- Job: throw a fog lamp's wide, flat-topped beam, at least 30° either side.
- Datum: beam axis at the bulb's reference plane; x right from behind, y forward, z up.
- Filament: y 25 to 29.5. Bulb holder: 17.4 mm across to y 6, then 16 mm to y 10; capsule: 11.5 mm to y 44.
- Tilt: 1.6° up to 6.4° down about y 27.25, z 0.
- Bearings: 4.2 mm holes in two springy posts, inner faces at x ±40, 2 mm thick.
- Aiming eccentric: upright, touched at x -32, z -21.5 through a 9 x 8 mm window; surface at y 8.3 as set, pushing forward with up to 11.5 N.
- Spring: 7.6 mm outside, 0.7 mm wire, at x 0, z 24, ending at y 16.5; 7 to 10 N.
- Room: 45 mm radius; glass ahead crosses the axis at y 67.
- Heat: perhaps 240 °C above the bulb.
- 150,000 a year; no in-house vacuum coating.

Heat rules out common thermoplastics, so this is an injection-moulded phenolic, lacquered before its mirror film. Its grade must be proved at that heat. Walls are about 2.4 mm.

Seven upright facets spread the light sideways. Their upper halves focus on the filament's rear end and their lower halves on its front end, which keeps the images below the cut-off. The mouth leans forward at the top into a flat hood that screens upward light.

The rear opening is 23 mm across. At full tilt its edge moves nearly 2 mm, and still clears the bulb holder by over 1 mm.

Phenolic is brittle, so nothing here flexes. Two 4 mm pins, bevelled behind, push the springy posts apart and snap in. Ahead of the pins the webs' ends lean inward by 1°, to leave the mould.

The 11.5 N runs nearly along the crowned arm, so it bends little. A tapered cone finds the spring.

CAD program (build123d, mm):

```python
"""Reflector."""

from functools import cache
from math import cos, radians, tan
from build123d import *

WALL, DRAFT, LEAST_DRAFT, PLAY = 2, 1, 0.55, 0.2
HOLLOW_Y = -1.5
FILAMENT_Y = 25
FILAMENT_L = 4.5
TEETH = 20
GEAR_X = -32
GEAR_Y = 3
CAM_D = 8.8
THROW = 1.5
CAM_Z = -21.5
CAM_TURN = 3 * 360 / TEETH
ARM_Z = CAM_Z - 0.8
ARM_W = 5.5
ARM_T = 3.8
ARM_WEB_Y = 17
ARM_TIP = GEAR_Y + CAM_D / 2 + THROW * cos(radians(CAM_TURN))
FOCUS_Y, FILAMENT_D, DIP = FILAMENT_Y + FILAMENT_L / 2, 1.4, 0.6
FACETS = ((0, 15), (40, 16.5), (50, 17.5), (58, 20.5))  # from the middle outward: angle to the lamp's axis, distance from the filament
BOWL_R, BOWL_T, BOWL_HOLE, BOWL_Y, BOWL_LEAN, HOOD_Y, HOOD_Z = 39.2, 2.4, 23, 51, 11, 58, 29.5
PIVOT_D, PIVOT_END, PIN_BEVEL, WEB_T, WEB_Y = 4, 41.6, 30, 4.6, 15
POST_X = 39.8
SPRING_Z = 24
SPRING_Y = HOLLOW_Y + WALL
SPRING_D = 7.6
SPRING_WIRE = 0.7
SPRING_L = 16
SPRING_CONE = 7
WEB_X = POST_X - 0.05


def across(y):
    """The plane square to the beam at y, with x and z as its axes."""
    return Plane.XZ.offset(-y)


def prism(outline, start, end, taper=DRAFT, inset=0, edge=0):
    """An outline (one corner: a circle) drawn at y = start, narrowing toward y = end, where its edge may be rounded."""
    with BuildPart() as p:
        with BuildSketch(across(start)):
            if len(outline) == 1:
                with Locations(outline[0][:2]):
                    Circle(outline[0][2] - inset)
            else:
                with BuildLine():
                    FilletPolyline(*[c[:2] for c in outline], radius=[c[2] for c in outline], close=True)
                make_face()
                if inset:
                    offset(amount=-inset, kind=Kind.INTERSECTION)
        extrude(amount=abs(end - start), dir=(0, end - start, 0))
        draft(p.faces().sort_by(Axis.Y)[:] - p.faces().filter_by(Axis.Y), Plane((0, start, 0), z_dir=(0, end - start, 0)), taper)
        if edge:
            fillet(p.faces().filter_by(Axis.Y).sort_by(Axis.Y)[-1 if end > start else 0].edges(), edge)
    return p.part


def oblong(x, z, w, h, r=0.4):
    return [(x - w / 2, z - h / 2, r), (x + w / 2, z - h / 2, r), (x + w / 2, z + h / 2, r), (x - w / 2, z + h / 2, r)]


def clocked(shape, *angles):
    """Copies about the lamp's axis, turned from +x toward +z."""
    return [Rot(0, -angle, 0) * shape for angle in angles]


def bowl(wall=0):
    """Seven upright facets fan the beam out 40 degrees each way. Each is a parabolic trough with focal lengths of its own: its upper half is
    focused on the filament's rear end and its lower half on the front end, so that every image of the filament hangs below the cut-off."""
    reach = BOWL_R + 4
    with BuildPart() as p:
        Box(2 * reach, 2 * reach, 2 * BOWL_R + 2)
        for angle, distance in FACETS:
            shift = FILAMENT_L / 2 * cos(radians(angle))
            for turn in sorted({angle, -angle}):
                with BuildSketch(Plane.YZ.rotated((0, 0, turn))):
                    with BuildLine():
                        upper, lower = (Bezier((-distance - wall, 0), (-distance - wall, z / 2), (z * z / (4 * focal + 2 * wall) - distance - wall, z))
                                        for z, focal in ((reach, distance - shift), (-reach, distance + shift)))
                        Polyline(upper @ 1, (2 * reach, reach), (2 * reach, -reach), lower @ 1)
                    make_face()
                extrude(amount=2 * reach, both=True, mode=Mode.INTERSECT)
    return Pos(0, FOCUS_Y, -FILAMENT_D / 2) * Rot(-DIP, 0, 0) * p.part


@cache
def shell(inset=0):
    """The bowl runs on into a matt rim with a flat hood; with an inset, the room inside. Hood and the bulb's black top screen the filament from above."""
    with BuildPart() as p:
        add(prism([(0, 0, BOWL_R - inset)], HOOD_Y, 0))
        split(bisect_by=Plane((0, HOOD_Y, HOOD_Z - inset)).rotated((DRAFT, 0, 0)), keep=Keep.BOTTOM)
        add(bowl(BOWL_T - inset), mode=Mode.INTERSECT)
    return p.part


MOUTH = across(BOWL_Y).rotated((-BOWL_LEAN, 0, 0))
WEB_ENDS = [Plane((side * (WEB_X + (FOCUS_Y - WEB_Y) * tan(radians(LEAST_DRAFT))), FOCUS_Y, 0), z_dir=(side, tan(radians(DRAFT)), 0)) for side in (1, -1)]

# Bowl with two pivot pins on webs, an arm for the eccentric and a cone that finds the spring
pad_y = SPRING_Y + SPRING_L
with BuildPart() as p:
    add(prism(oblong(GEAR_X, ARM_Z, ARM_W, ARM_T), ARM_TIP - 1, FOCUS_Y, -LEAST_DRAFT))
    with Locations((GEAR_X, FOCUS_Y, CAM_Z)):  # the arm's tip is crowned
        Cylinder(FOCUS_Y - ARM_TIP, 2 * ARM_W, rotation=(0, 90, 0), mode=Mode.INTERSECT)
    extrude(p.faces().sort_by(Axis.Y)[-1], amount=HOOD_Y - FOCUS_Y, taper=-LEAST_DRAFT)
    add(prism(oblong(GEAR_X / 2, ARM_Z, -GEAR_X, BOWL_T), ARM_WEB_Y, HOOD_Y, -LEAST_DRAFT))
    add(shell())
    add(prism(oblong(0, 0, 2 * WEB_X, WEB_T, 0.5), WEB_Y, HOOD_Y, -LEAST_DRAFT, edge=0.4))
    for end in WEB_ENDS:  # ahead of the pins the webs' ends lean inward, to leave the core
        split(bisect_by=end, keep=Keep.BOTTOM)
    with BuildPart(mode=Mode.PRIVATE) as pin:  # bevelled behind, like a latch
        with Locations((PIVOT_END, FOCUS_Y, 0)):
            Cylinder(PIVOT_D / 2, PIVOT_END - BOWL_R, rotation=(0, 90, 0), align=(Align.CENTER, Align.CENTER, Align.MAX))
        split(bisect_by=Plane((PIVOT_END, FOCUS_Y - 0.2, 0), z_dir=(-1, 0, 0)).rotated((0, 0, -PIN_BEVEL)))
    add(clocked(pin.part, 0, 180))
    add(prism([(0, SPRING_Z, SPRING_D / 2 + PLAY)], pad_y, FOCUS_Y + 3, -DRAFT))
    add(prism([(0, SPRING_Z, SPRING_D / 2 - SPRING_WIRE - PLAY)], pad_y, pad_y - SPRING_CONE, 15))
    add(shell(BOWL_T), mode=Mode.SUBTRACT)
    add(prism([(0, 0, BOWL_HOLE / 2)], 0, FOCUS_Y), mode=Mode.SUBTRACT)
    split(bisect_by=MOUTH)

result = p.part
```
